- Dogs on a grinder's table push this lever over at each end of the stroke. It turns a pilot spool, which reverses the table.
- Datum: the spool's level axis. The lever stands across it and swings 30° either side of upright; the oil changes over at upright.
- Seat on the spool: a flat 13 mm across, 13 mm from the axis, with an M10 hole 17 mm deep.
- Way up: a valve window 14 mm wide and 66 mm long, up to 40 mm above the axis, then a bed slot 18 x 106 mm, up to 73 mm.
- One dog's nose passes 91 to 101 mm above the axis, the other's 108 to 115 mm. Both must push the lever past upright. Thrown right over, it must clear the upper nose, so that the table can run out for loading.
- Fitted from above, with the valve already in the bed.
- Struck at up to 61 mm/s, two shifts a day; only seal drag and a light detent resist.
- 60 a year.

The lever has to meet both noses when upright and duck under the upper one when thrown over, so its length matters most.

- **Length:** it reaches 119 mm from the spool's axis, 4 mm above the upper nose. At 30° its top is at 113.5 x cos 30° + 5.5 = 104 mm, 4 mm under that nose. A lever 5 mm longer would touch it.
- **Bar:** 12 mm bright C45 leaves 1 mm each side in the valve's window. Only the ends need turning.
- **Tip:** rounded to 5.5 mm, so that a nose slides over it. The top 30 mm of the bar is hardened against the repeated strikes, as the lower nose meets it 18 to 28 mm below its end.
- **Foot:** an M10 thread ends in a relief 7.8 mm in diameter and 3 mm long, so the shoulder seats fully on the spool's flat. The thread alone could work loose under the strikes, and the lever would rise into the upper nose, so it goes in with medium thread lock.
- **Cross hole:** 4 mm, 74 mm above the shoulder. A tommy bar through it tightens the lever from above the bed.

CAD program (CadQuery, mm):

```python
"""Pilot lever. Screwed into the pilot spool, it rises through the bed to the table's dogs.

z = 0 is its shoulder, 13 mm above the spool's axis; z points up the lever.
C45, with the top 30 mm hardened. The M10 thread goes in with medium thread lock.
"""

import cadquery as cq

PILOT_Y = (338, 350)
PILOT_REACH = 119
PILOT_SEAT = 13
PILOT_D = PILOT_Y[1] - PILOT_Y[0]

r, top = PILOT_D / 2, PILOT_REACH - PILOT_SEAT
piece = (
    cq.Workplane("XZ")
    .moveTo(0, -14)
    .lineTo(4, -14)
    .lineTo(5, -13)
    .lineTo(5, -3)
    .lineTo(3.9, -3)
    .lineTo(3.9, 0)
    .lineTo(r, 0)
    .lineTo(r, top - (r - 0.5))
    .tangentArcPoint((0.5, top), relative=False)
    .lineTo(0, top)
    .close()
    .revolve(360, (0, 0, 0), (0, 1, 0))
)
bore = cq.Workplane("XZ").center(0, 74).circle(4 / 2).extrude(PILOT_D, both=True)  # for a tommy bar

result = piece.cut(bore)
```
